Inside a tool rack's lowest bar, a hollow box, this part props the top against the floor where two supporting plates load the box from below. Those plates are 4 mm thick and 36 mm apart, placed evenly about the part's axis. Top and floor are 56 mm apart inside. The axis is 30 mm behind the bar's front face, where the floor is flat and free from 5 to 55.8 mm. A 40 mm hole in the top lies on the same axis: tool handles pass down through it to the floor, and must not catch on the way. Rain leaves by an 8 mm hole in the floor. The yearly need is 2,000.

A handle has to pass through the prop, so the prop is a tube. Stock 45 x 2 mm round tube in S355 has a 41 mm bore, 1 mm wider than the hole above. Even set 0.5 mm off centre, it leaves no ledge for a handle to catch on.

Its 45 mm outside diameter puts its walls over the two supporting plates, where they push: at the sides the walls lie 20.5 to 22.5 mm from the axis, and the plates 18 to 22 mm. It also stands wholly on the flat of the floor, from 7.5 to 52.5 mm behind the face.

It is sawn to 55.4 mm. The 0.6 mm of play lets it slide in between two folded faces, and the welds at top and floor close it. The bore stays open over the drain hole.

The part in FreeCAD (millimetres):

```python
"""Sleeve."""

import FreeCAD as App
import Part
from FreeCAD import Vector

SHEET = 2  # base and uprights, which carry the fore-and-aft moment of the tools
BASE_H = 60
SLEEVE_D, SLEEVE_WALL = 45, 2  # under the base's middle hole, and wider, so that it leaves no ledge
SLEEVE_PLAY = 0.6  # for a sawn length between two bends
SLEEVE_H = BASE_H - 2 * SHEET - SLEEVE_PLAY

outer = Part.makeCylinder(SLEEVE_D / 2, SLEEVE_H)
bore = Part.makeCylinder(SLEEVE_D / 2 - SLEEVE_WALL, SLEEVE_H)
sleeve = outer.cut(bore)

result = sleeve
Part.show(result)
```
